Two flat aluminium discs, both 96 mm across, face each other 1 mm apart at a powered knee. One swings against the other through 130°, at up to 640°/s. Dust and fluff must stay out of the gap; water is not a concern.

All radii are from the common axis. A lug on one disc sweeps out to 45.3 mm. It runs in a groove of the other disc that is open to 45.8 mm, and to 46.8 mm at two small cutter reliefs. Nothing may stand out beyond the discs, where it would rub on clothing. The drag should not be noticed by the wearer. We need 400 a year.

The free land is narrow: from the groove's edge at 45.8 mm to the rim at 48 mm. A ring with a 92 mm bore and a 96 mm outside fills it, 2 mm wide. It clears the lug by 0.7 mm and ends flush with the discs. At the two reliefs it bridges 0.8 mm and still has 1.2 mm of land to stick to.

Felt suits a dry gap whose rim moves at 0.048 × 11.2 = 0.5 m/s: it needs no lubricant and presses lightly. At 1.2 mm thick it is squeezed by 0.2 mm between the faces, so it keeps touching as it beds in.

The ring is laser-cut from self-adhesive felt and stuck to the grooved disc. A ring this thin would not stay in place loose.

The part in CadQuery (millimetres):

```python
"""Felt wiper."""

import cadquery as cq

DRUM_D = 96
WIPER_BORE, WIPER_T = 92, 1.2  # felt, which shuts the gap between the discs

result = cq.Workplane("XY").circle(DRUM_D / 2).circle(WIPER_BORE / 2).extrude(WIPER_T)
```
